When a servo motor loses power, its brake clamps a friction disc, and this hub passes 3.2 N m from shaft to disc with at most 1° of play. Measured rearward from a shoulder 20 mm across, the shaft has a seat of 17.016 mm and a circlip at 12.2 mm. A 5 × 5 × 10 key lies from 1 to 11 mm, with its top 10.5 mm from the axis. The bought disc lies from 6.3 to 9.8 mm and must slide freely along the hub. Its opening is a 23.08 mm square, with the corners cut off at a diameter of 29.08 mm. The disc is already in the motor when shaft and hub are pushed into it from the front, unseen; it has been centred on a gauge, with a corner of its opening in line with the key. Yearly need: 200,000.

A square with a keyway is slow to machine but presses straight from powder, so the hub is sintered steel and only the bore is countersunk and reamed.

The square measures 23 mm, 0.08 mm less than the disc's opening. Its flats end 8.8 mm from their middle, so the disc can rock 2 × 0.04 / 8.8 rad, or 0.5°.

The keyway points at a corner of the square. There 3.7 mm of metal remains over its middle, and 2.2 mm, the thinnest wall, between its corners and the flats beside it; under a flat it would be 0.7 mm. Its inner corners are rounded with 0.3 mm, above the key's top, because sintered steel cracks easily from a sharp corner. For the same reason the press fit is light, 0.016 mm. The key takes the torque: 3.2 / 0.0085 = 376 N, or about 38 MPa on its straight flank.

The length is 12 mm, which fits between shoulder and circlip. The rear end is chamfered all round to find the disc, and the bore is countersunk in front, where it starts on the shaft.

CAD program (FreeCAD, mm):

```python
"""Brake hub. Keyed and pressed on, between a shoulder and a circlip; the brake's disc slides on its square"""

import FreeCAD as App
import Part
from FreeCAD import Vector

LEAD_IN = 0.5
HUB_L = 12
HUB_BORE = 17
HUB_SQUARE = 23
HUB_D = 29
HUB_LAND = 0.2
HUB_KEY_W = 5
HUB_KEYWAY = 2.3
HUB_KEYWAY_R = 0.3  # the corners of the hub's keyway are rounded above the key


def chamfer_top(shape, height):
    edges = [e for e in shape.Edges if e.CenterOfMass.z > height - 0.001]
    return shape.makeChamfer(LEAD_IN, edges)


def hub_block(height, play=0, lead_in=False):
    side = HUB_SQUARE + play
    square = Part.makeBox(side, side, height, Vector(-side / 2, -side / 2, 0))
    cylinder = Part.makeCylinder((HUB_D + play) / 2, height)
    if lead_in:
        square = chamfer_top(square, height)
        cylinder = chamfer_top(cylinder, height)
    return square.common(cylinder).rotated(Vector(0, 0, 0), Vector(0, 0, 1), 45)


def hub_compact(bore):
    square = hub_block(HUB_L - LEAD_IN)
    top = hub_block(HUB_L, -2 * HUB_LAND, lead_in=True)
    hub = square.fuse(top).removeSplitter()
    hub = hub.cut(Part.makeCylinder(bore / 2, HUB_L))

    key_x, key_w = HUB_BORE / 2 + HUB_KEYWAY, HUB_KEY_W + 0.01
    keyway = Part.makeBox(key_x, key_w, HUB_L, Vector(0, -key_w / 2, 0))
    corners = [e for e in keyway.Edges
               if e.CenterOfMass.x > key_x - 0.001 and abs(e.CenterOfMass.y) > key_w / 2 - 0.001]
    return hub.cut(keyway.makeFillet(HUB_KEYWAY_R, corners))


compact = hub_compact(HUB_BORE)
hub = compact.cut(Part.makeCone(HUB_BORE / 2 + LEAD_IN, HUB_BORE / 2 - LEAD_IN, 2 * LEAD_IN))

result = hub.removeSplitter()
Part.show(result)
```
